- Lower half of a benchtop instrument's case, 12 kg complete, lifted by hand.
- x runs back from the front corners, y left from the centreline, z up from the bench.
- Upper case: 455 × 415 in plan, joint at z 83, screws at x/y/z 18/195/88, 18/−198/132, 290/−200/88, 352/170/162.
- Optical bench: screws at z 53, x/y 57/−195, 57/15, 210/165, 262/−180, 226/−20, 305/−17, 63/185; spill spout, 7.4 across, at 48/150.
- Main board, 120 × 130 at 216/−100, fitted from below on a plate screwed at 145/−176, 145/−24, 304/−176, 288/−24.
- Mains and lamp supplies: screws at x 268 and 313, y 82.5 and 159.5.
- Fan, 80 square, blowing in: left wall, x 295, z 71.
- Rear: inlet plate, 1 × 56.4, at x 372, y 13.5; sockets at y −172 and −126, z 34, on a plate screwed down at z 17, x/y 319/−190 and 319/−70.
- Front: blank, 98.2 wide, in a recess at y −64, screwed from below at −12/−64.
- Rubber foot, 17 across and 8 high, glued on at 341/−212.
- Spills, 70% ethanol, 5 to 40 °C, IEC 61010-1; 2,000 a year.

So many seats at different heights suit one moulding, and 2,000 a year pay for the mould. The material is ABS, in a V0 grade because mains units stand inside. Walls are 3 thick.

- **Pillars:** those under the optical bench and upper case are hollow, with a bore of 8.6 at the top. Walls stay even, and the screws go in from below.
- **Spills:** one more pillar is open at the top. The spout hangs in it, so liquid reaches the bench and not the electrics. The supplies stand on pads 4 above the floor, which has its own drain hole.
- **Hatch:** 143 × 136, so the board passes with 3 to spare on its tightest sides.
- **Fan grille:** the fan reaches z 111, above the joint. The grille therefore sits on a tab that rises to 113 and stays in one piece. Its slots are 3.6 wide, too narrow for a finger.

The grille and the sockets' window face sideways, so the mould needs slides there. Ethanol on ABS near the screws is still to be tested.

The part in build123d (millimetres):

```python
"""Base."""

from functools import cache
from math import cos, radians, sin, tan
from build123d import *

WALL = 3
DRAFT = 1
EDGE = 4
CORNER = 5.5
COVE, ROOT, RIB_ROOT = 2, 1.5, 1  # inside radii: behind the case's rounded edges, between walls, at ribs, bosses and thin walls
HALF, REAR_HALF, BOW, REAR = 227.5, 222.5, 38, 369
FLOOR = 8
BAND = 37
PART = 83
PLINTH, HEEL = 7, 338
STEP_RIGHT, STEP_LEFT = 283, 329  # the outline in plan() ends at a wave between these
CHAMFER = [(HEEL - 0.5, -10), (HEEL, 14), (383, 78)]
CASE_SCREWS = [(18, 195, 88), (18, -198, 132), (290, -200, 88), (352, 170, 162)]
FRONT_FEET, REAR_FOOT, RUBBER_FOOT = [(-30, 38, -240, -178), (-30, 52, 178, 240)], (303, 350, 198, 240), (341, -212)
CONNECTOR_BAY, LABEL_BAY = (-203, -58, 49.5), (49, 194, 79)  # from y, to y, ceiling
SCALLOPS, DIMPLES = (-200, -161, -147, -134, -114), [(-218.5, 40), (-28, 34)]  # along the connector bay's edge; y and z on the chamfer
HATCH = (153, 296, -168, -32)
BOTTOM_SCREWS = [(145, -176), (145, -24), (304, -176), (288, -24)]
FLOOR_RIBS = [(74, 76, -212, 212), (134, 136, -212, 212), (135, 330, 9, 11), (225, 227, 10, 212)]
SPRUE_AT, SPRUE_HOLE, FLOOR_DRAIN, DRAIN = (175, 0), 7, (238, 110), (48, 150)
BLANK_Y, BLANK_W, BLANK_SCREW_X = -64, 100, -12
FAN_X, FAN_Z, FAN, FAN_PITCH, FAN_TAB = 295, 71, 80, 71.5, 113
INLET_Y = 13.5
INLET_X = 373
INLET_FRAME, INLET_WINDOW, INLET_TAB = (42, 136), (49, 123), (37, 132)
PANEL_X = 333
PANEL_Y = -130
SOCKET_Z = 34
PANEL_SCREWS = [(-14, -60), (-14, 60)]
SEAT = 17
SCOOP = 6.5
SCOOP_R = 200
SCOOP_ANGLE = 171
DECK = 56
FINE = 0.5
FRAME_SCREWS = [(57, -195), (57, 15), (210, 165), (262, -180), (226, -20), (305, -17), (63, 185)]
SUPPLY_AT = (313, 115)
D2_SUPPLY_AT = (268, 115)
SUPPLY_HOLES = (-32.5, 44.5)
SUPPLY_Z = FLOOR + WALL + 4


def polar(r, angle):
    return Vector(r * cos(radians(angle)), r * sin(radians(angle)))


FAN_SEAT = Pos(FAN_X, HALF - WALL, PART) * Rot(-90 - DRAFT, 0, 0) * Pos(0, PART - FAN_Z)


def outline(points, r=0):
    wire = Wire.make_polygon(points)
    face = Face(wire.fillet_2d(r, wire.vertices()) if r > 0 else wire)
    return face if face.normal_at().Z > 0 else outline(points[::-1], r)


def rect(x0, x1, y0, y1, r=0, grow=0):
    return outline([(x0 - grow, y0 - grow), (x1 + grow, y0 - grow), (x1 + grow, y1 + grow), (x0 - grow, y1 + grow)], r and r + grow)


def patch(x, y, length, width, r=0, grow=0):
    return rect(x - length / 2, x + length / 2, y - width / 2, y + width / 2, r, grow)


def disc(d, x=0, y=0):
    return Face(Wire.make_circle(d / 2, Plane((x, y, 0))))


def grown(face, by):
    return Face(face.face().outer_wire().offset_2d(by, Kind.INTERSECTION)) if by else face


def drafted(face, z0, z1, draft=DRAFT):
    """The outline drawn from level z0 to z1, narrowing on the way by the draft."""
    solid = Solid.extrude(face.face().moved(Pos(0, 0, z0)), (0, 0, z1 - z0))
    sides = [f for f in solid.faces() if abs(f.normal_at().Z) < 0.5]
    return solid.draft(sides, Plane((0, 0, z0), z_dir=(0, 0, z1 - z0)), draft) if draft else solid


def pad(face, z0, z1, draft=0):
    add(drafted(face, z0, z1, draft))


def pocket(face, z0, z1, draft=0):
    add(drafted(face, z0, z1, draft), mode=Mode.SUBTRACT)


def inside_corners(width):
    """The sharp inside edges that are this long, and whose two faces are this wide."""
    sides = {}
    for face in faces():
        for edge in face.edges().filter_by(lambda e: e.length > width):
            normal = face.normal_at(edge @ 0.5)
            sides.setdefault(edge, []).append((face, normal, normal.cross(edge % 0.5)))
    hollow = [edge for edge, pair in sides.items() if pair[0][1].dot(pair[-1][2]) > 0.75]
    return ShapeList(e for e in hollow if all(face.distance_to(e @ 0.5 + way * k) < k / 15 for face, _, way in sides[e] for k in (width / 2, width)))


def across(face, y0=-260, y1=260):
    """An outline in x and z, drawn along y."""
    return Solid.extrude(face.face().moved(Pos(0, y0) * Plane.XZ.location), (0, y1 - y0, 0))


@cache
def plan(t, scooped=False):
    with BuildSketch() as s:
        with BuildLine():
            front = ThreePointArc((0, HALF), (-BOW, 0), (0, -HALF))
            right = Line(front @ 1, (STEP_RIGHT, -HALF))
            hollow = TangentArc(right @ 1, ((STEP_RIGHT + STEP_LEFT) / 2, 0), tangent=(0, 1))
            full = TangentArc(hollow @ 1, (STEP_LEFT, HALF), tangent=hollow % 1)
            Line(full @ 1, front @ 0)
        make_face()
        if scooped:  # a hollow for the fingers that raise the lid on the upper case
            centre = front.arc_center + polar(front.radius + SCOOP_R - SCOOP, SCOOP_ANGLE)
            add(disc(2 * SCOOP_R, centre.X, centre.Y).rotate(Axis(centre, (0, 0, 1)), 180), mode=Mode.SUBTRACT)
            fillet(s.vertices().filter_by_position(Axis.X, -BOW, -1), SCOOP_R / 2)
    return grown(s.face(), -t)


def plinth(t):
    return plan(t).moved(Pos(PLINTH, 0))


def inlet_frame(t, depth=22):
    return patch(INLET_X + 4 - depth / 2, INLET_Y, depth, 66, grow=-t)


@cache
def base_skin(t):
    with BuildPart() as p:
        pad(plinth(t) & rect(-60, STEP_RIGHT - 20, t - REAR_HALF, REAR_HALF - t), PART, t, DRAFT)
        pad(rect(200, REAR, -REAR_HALF, REAR_HALF, CORNER, -t), PART, t, DRAFT)
        add(across(grown(outline([*CHAMFER, (400, -10)]), t)), mode=Mode.SUBTRACT)
        pocket(rect(-60, 400, -230, 230) - [rect(*foot, grow=-t) for foot in (*FRONT_FEET, REAR_FOOT)], -1, FLOOR + t, 3)
        pad(plan(t, True), PART, BAND + t, DRAFT)
        pad(patch(FAN_X, HALF - 10, FAN + 10, 20, grow=-t), PART, FAN_Z - FAN / 2 - 4 + t, DRAFT)
        fillet([e for e in p.edges() if abs((e % 0.5).Z) > 0.9 and abs(e.center().Y) > HALF - 1 - t and e.length > 40 and e.center().X < FAN_X], max(EDGE - t, COVE))
        pad(inlet_frame(t, 36), PART, INLET_FRAME[0] + t, DRAFT)
        for y0, y1, ceiling in (CONNECTOR_BAY, LABEL_BAY):
            pocket(rect(HEEL - 1.5, 400, y0, y1, grow=t), -1, ceiling + t, DRAFT)
        add(drafted(patch(-20, BLANK_Y, 60, BLANK_W, grow=t), -1, BAND - 0.5 + t) - drafted(plinth(2.5 + t), PART, -2), mode=Mode.SUBTRACT)
        for x, y, z in CASE_SCREWS + [(*at, DECK - WALL) for at in FRAME_SCREWS] + [(*DRAIN, DECK - 2 * WALL)]:  # hollow pillars
            pocket(disc(8.6 + 2 * t, x, y), z - WALL + t, -1, -DRAFT)
        for at in supply_screws():  # pads keep the supplies off a wet floor
            pocket(patch(*at, 20, 10, 2, t), SUPPLY_Z - WALL + t, -1, -3)
    return p.part


def pillars(t):
    return [drafted(disc(8.6 + 2 * t, x, y), z - WALL + t, PART, -DRAFT) for x, y, z in CASE_SCREWS]


def inlet_window(k):
    return drafted(patch(INLET_X + 6, INLET_Y, 18, 53), PART + 4 - 8 * k, INLET_WINDOW[k], 2.5)


def socket_window():
    return drafted(patch(HEEL + 44, PANEL_Y, 100, 138), SOCKET_Z - 11, SOCKET_Z + 12, 0)


def heel_slot():
    return drafted(patch(HEEL + 18, RUBBER_FOOT[1], 15, 6, 2.9), FLOOR, 60, FINE)


def inlet_seat(k):
    """The lower (0) or upper (1) half of the inlet's window, with its tab and two ribs behind the plate."""
    z, inward = INLET_FRAME[k], 1 - 2 * k
    add(inlet_window(k), mode=Mode.SUBTRACT)
    pad(patch(INLET_X + 3.3, INLET_Y, 2.4, 14), INLET_WINDOW[k], INLET_TAB[k], DRAFT)
    for side in (-1, 1):
        pad(patch(INLET_X - 2.2, INLET_Y + side * 27, 2.2, 8), z + 2 * inward, z + 16 * inward, FINE)


def supply_screws():
    return [(x, y + hole) for x, y in (SUPPLY_AT, D2_SUPPLY_AT) for hole in SUPPLY_HOLES]


def seam_lip(t0, t1, short):
    """Runs of the rebate that takes the upper case's lip"""
    return ((plan(t0, True) - plan(t1, True)) & rect(-60, 240 - short, -HALF, HALF)).faces() + [rect(REAR - t1, REAR - t0, -144 + short, -91 - short)]


drilled = True

with BuildPart() as p:
    add(base_skin(0))
    fillet(inside_corners(2 * WALL).filter_by_position(Axis.Y, *CONNECTOR_BAY[:2]).filter_by_position(Axis.X, PANEL_X, REAR), ROOT)
    add(base_skin(WALL), mode=Mode.SUBTRACT)
    add(pillars(WALL))
    add(pillars(0), mode=Mode.SUBTRACT)
    fillet(inside_corners(2 * WALL).filter_by(lambda e: abs(e.center().Z - BAND) > 0.1), ROOT)
    for run in seam_lip(WALL / 2 - 0.15, WALL + 1, 0):
        pocket(run, PART, PART - 2.8)
    # Fan grille, on a tab that rises into the shell; the fan blows in
    rise = (FAN_TAB - PART) * tan(radians(DRAFT))
    add(Solid.make_loft([patch(FAN_X, HALF - WALL / 2, FAN + w, WALL - 2 * lean).outer_wire().moved(Pos(0, 0, z))
                         for w, lean, z in ((6.4, 0, PART), (3.8, rise, FAN_TAB))], ruled=True))
    with BuildSketch(Plane(FAN_SEAT)):
        with GridLocations(6.6, 43, 11, 2):
            Rectangle(3.6, 40)
        Circle(FAN / 2 - 2, mode=Mode.INTERSECT)
        with Locations((-FAN_PITCH / 2, FAN_PITCH / 2), (FAN_PITCH / 2, FAN_PITCH / 2)):
            Circle(2.65)
    extrude(amount=WALL + 1, mode=Mode.SUBTRACT)
    # Rear openings
    inlet_seat(0)
    add(socket_window(), mode=Mode.SUBTRACT)
    add(heel_slot(), mode=Mode.SUBTRACT)
    # Seat of the rubber foot, and the gusset beside it
    add(drafted(disc(11, *RUBBER_FOOT), 28, FLOOR) - base_skin(WALL / 2))
    add(drafted(disc(5, *RUBBER_FOOT), FLOOR, 28) - base_skin(0), mode=Mode.SUBTRACT)
    add(drafted(rect(300, HEEL - 4, 1.4 - REAR_HALF, 3.8 - REAR_HALF), FLOOR + 1, 0) & across(outline([(305, FLOOR + 1), (332, 1), (HEEL, 1), (HEEL, FLOOR + 1)])))
    with Locations(*((362.5, y) for y in SCALLOPS)):
        pocket(disc(5), CONNECTOR_BAY[2] - 1, CONNECTOR_BAY[2] + 0.8, 20)
    (x0, z0), (x1, z1) = CHAMFER[1:]
    with Locations(*(Plane((x0 + (z - z0) * (x1 - x0) / (z1 - z0), y, z), z_dir=(z1 - z0, 0, x0 - x1)) for y, z in DIMPLES)):
        pocket(disc(5), 0.1, -0.5, 60)
    # Ribs, the hatch of the main board, screw holes and drains; the sprue is drilled out
    for rib in FLOOR_RIBS:
        pad(rect(*rib), FLOOR + WALL, FLOOR + 4 * WALL, DRAFT)
    pocket(rect(*HATCH, 3), FLOOR, FLOOR + WALL)
    with Locations(*CASE_SCREWS, *((*at, DECK - WALL) for at in FRAME_SCREWS)):
        pocket(disc(4.2), 0, -WALL)
    for d, at, top in ((4, FLOOR_DRAIN, FLOOR + WALL), (8.6, DRAIN, DECK - 2 * WALL)):
        pocket(disc(d, *at), top, top - WALL - ROOT)
    if drilled:
        pocket(disc(SPRUE_HOLE, *SPRUE_AT), FLOOR, FLOOR + WALL)
    # Bosses and seats for the electrics
    bosses = [(PANEL_X + x, PANEL_Y + y) for x, y in PANEL_SCREWS] + BOTTOM_SCREWS + [(BLANK_SCREW_X, BLANK_Y)]
    with Locations(*bosses):
        pad(disc(6.6), FLOOR + 1, SEAT, DRAFT)
        pocket(disc(2.3), SEAT, FLOOR)
    with Locations(*supply_screws()):
        pocket(disc(3.6), FLOOR, SEAT)
    fillet(inside_corners(1.5 * WALL).filter_by_position(Axis.Z, FLOOR + WALL - 0.1, SEAT), RIB_ROOT)

result = p.part
```
